This block joins two tubes of a winched sewer-lining machine, holds the drive end of its lead screw and keeps water from the wet front tube out of the motor's room. Measured from the front tube's end (z = 0), that tube has a 65 mm bore 25 mm deep, with M5 clearance holes at z = -17 and -6 at 0, 120 and 240°; the 72 mm motor tube starts at z = 3 with a 66 mm bore, narrows to 65 mm from z = 26 to 33, and has M5 holes at z = 9 and 20, turned on by 20° clockwise as seen from the motor's end. Two 12 x 28 x 8 bearings start at z = 10, a 17 x 26 x 7 lip seal at z = -6 behind a 27.5 mm spring cover, three 15 mm conduits lie on a 23 mm radius at 60, 180 and 300°, three M6 motor screws on 26.5 mm at 0, 120 and 240°, and the screw thrusts with 7.5 kN; 30 a year.

Nearly everything here is round and shares one axis, so I turn the block from 6061 and mill only the holes. Two spigots enter the tubes with 0.15 mm of play, and a 3 mm flange of 72 mm parts them.

The rear spigot is stepped, 65.85 and then 64.85 mm, with an O-ring groove in the narrow end. The ring stands at 65.6 mm, so the motor tube's 66 mm mouth carries its screw holes over it without cutting it.

Inside, a 9 mm web parts the seal from the bearings and takes forward thrust. Rearward thrust goes to a ring in a 29.4 mm groove: 7.5 kN on 63 mm² is 119 MPa, well under the yield of 6061.

The conduits get 15.2 mm seats, 20 mm deep, which leave a thin gap for glue, and 14 mm holes beyond. Only 1.8 mm of wall stays outside a seat and 1.4 mm inside it, so these holes need care. Further back the 14 mm holes leave 1.3 mm to the thrust ring's groove and 1.3 mm under the O-ring's. An M4 thread in the rear face takes the earth.

The model, in CadQuery:

```python
"""Bearing block."""

import math
import cadquery as cq

PITCH = {2.5: 0.45, 3: 0.5, 4: 0.7, 5: 0.8, 6: 1, 8: 1.25, 10: 1.5}
BEARING_D = 28
BEARING_W = 8
LEAD_IN, SPIGOT_PLAY = 0.5, 0.15
THIRDS = (0, 120, 240)
CORNERS = (60, 180, 300)
TUBE_D = 72
SPINE_END = 300
SEAT_D = 65
SPINE_SCREW_Z = (283, 294)
RECESS_D = 28
RECESS_Z = -6
CONDUIT_D = 15
CONDUIT_WALL = 0.5
CONDUIT_R = 23
CONDUIT_SEAT_D = 15.2
CONDUIT_GLUED_L = 20
BLOCK_FLANGE_T, BLOCK_STEP, BLOCK_END, BLOCK_WEB_D, BLOCK_SEAL_Z = 3, 24, 32, 22, 28.5
MOUTH_D = 66
TUBE_SCREW_Z = (9, 20)
TUBE_SCREW_ANGLE = 20
SHAFT_SEAL_D = 26
SHAFT_SEAL_W = 7
THRUST_Z = 10
CIRCLIP_GROOVE_D = 29.4
CIRCLIP_GROOVE_W = 1.3
STAY_R = 26.5
STAY_TAP = 12
SPIGOT_D = SEAT_D - SPIGOT_PLAY
SPIGOT_L = 24
SPIGOT_TAP = 11.5
HUB_EARTH_R = 23
HUB_EARTH_ANGLE = -28
HUB_EARTH_TAP = 9
THIN_GROOVE_W = 2
THIN_GLAND = 1.2


def sin(a):
    return math.sin(math.radians(a))


def cos(a):
    return math.cos(math.radians(a))


def turned(t, r, angle):
    """The point t sideways and r outward from the axis, turned by this angle clockwise from +Y, seen from +Z (the motor's end)."""
    return t * cos(angle) + r * sin(angle), r * cos(angle) - t * sin(angle)


LOCKNUT_Z = THRUST_Z + 2 * BEARING_W
STAYS = [turned(0, STAY_R, a) for a in THIRDS]
CONDUITS = [turned(0, CONDUIT_R, a) for a in CORNERS]
BLOCK_EARTH = turned(0, HUB_EARTH_R, HUB_EARTH_ANGLE)


def level(z):
    """A workplane across the axis, facing +Z."""
    return cq.Workplane("XY", origin=(0, 0, z))


def radial(angle, r):
    """A workplane that faces outward at this radius, with its y along the axis."""
    return cq.Workplane(cq.Plane((*turned(0, r, angle), 0), (*turned(-1, 0, angle), 0), (*turned(0, 1, angle), 0)))


def tap_drill(d, depth):
    """Diameter and depth of the drill under a blind thread."""
    pitch = PITCH[d]
    return round(d - pitch, 1), depth + 2 * pitch


def tapped(body, workplane, points, d, depth):
    """The body with blind threads at these points of the workplane."""
    for diameter, deep in ((d, depth), tap_drill(d, depth)):
        body = body.copyWorkplane(workplane).pushPoints(points).hole(diameter, deep)
    return body


def spigot():
    """From the seat of the screw's spring cover round the spigot to its shoulder."""
    c = LEAD_IN
    return [(RECESS_D / 2, RECESS_Z), (RECESS_D / 2, c - SPIGOT_L), (RECESS_D / 2 + c, -SPIGOT_L),
            (SPIGOT_D / 2 - c, -SPIGOT_L), (SPIGOT_D / 2, c - SPIGOT_L), (SPIGOT_D / 2, 0)]


def block_rear():
    """From the bearing block's flange over its stepped rear spigot, with the O-ring's groove, to its end."""
    c, wide, narrow, floor = LEAD_IN, (MOUTH_D - SPIGOT_PLAY) / 2, SPIGOT_D / 2, SEAT_D / 2 - THIN_GLAND
    near, far = BLOCK_SEAL_Z - THIN_GROOVE_W / 2, BLOCK_SEAL_Z + THIN_GROOVE_W / 2
    return [(TUBE_D / 2, BLOCK_FLANGE_T), (wide, BLOCK_FLANGE_T), (wide, BLOCK_STEP - c), (narrow, BLOCK_STEP),
            (narrow, near), (floor, near), (floor, far), (narrow, far), (narrow, BLOCK_END - c), (narrow - c, BLOCK_END)]


def block_bore():
    """From the rear: the bearings' seat, the web and the lip seal's seat."""
    c, r, seal = LEAD_IN, BEARING_D / 2, SHAFT_SEAL_D / 2
    return [(r + c, BLOCK_END), (r, BLOCK_END - c), (r, THRUST_Z), (BLOCK_WEB_D / 2, THRUST_Z),
            (BLOCK_WEB_D / 2, RECESS_Z + SHAFT_SEAL_W), (seal, RECESS_Z + SHAFT_SEAL_W), (seal, RECESS_Z + 2 * c), (seal + 0.3, RECESS_Z)]


# The turned block, with the circlip's groove
body = (
    cq.Workplane("XZ")
    .polyline([*spigot(), (TUBE_D / 2, 0), *block_rear(), *block_bore()])
    .close()
    .revolve(360, (0, 0, 0), (0, 1, 0))
    .copyWorkplane(level(LOCKNUT_Z + CIRCLIP_GROOVE_W))
    .pushPoints([(0, 0)])
    .hole(CIRCLIP_GROOVE_D, CIRCLIP_GROOVE_W)
)

# Screws in the front spigot
for a in THIRDS:
    body = tapped(body, radial(a, SPIGOT_D / 2), [(0, z - SPINE_END) for z in SPINE_SCREW_Z], 5, SPIGOT_TAP)

# Conduits: glued seats from the front, bores right through
front = cq.Workplane(cq.Plane((0, 0, -SPIGOT_L), (1, 0, 0), (0, 0, -1)))
body = (
    body.copyWorkplane(front)
    .pushPoints([(x, -y) for x, y in CONDUITS])
    .cskHole(CONDUIT_SEAT_D, CONDUIT_SEAT_D + 2 * LEAD_IN, 90, CONDUIT_GLUED_L)
    .copyWorkplane(level(BLOCK_END))
    .pushPoints(CONDUITS)
    .hole(CONDUIT_D - 2 * CONDUIT_WALL, SPIGOT_L + BLOCK_END)
)

# Screws of the tube
for a in THIRDS:
    body = tapped(body, radial(a + TUBE_SCREW_ANGLE, (MOUTH_D - SPIGOT_PLAY) / 2),
                  [(0, z) for z in TUBE_SCREW_Z], 5, SPIGOT_TAP)

# Stays and earth screw in the rear face
body = tapped(body, level(BLOCK_END), STAYS, 6, STAY_TAP)
body = tapped(body, level(BLOCK_END), [BLOCK_EARTH], 4, HUB_EARTH_TAP)

result = body
```
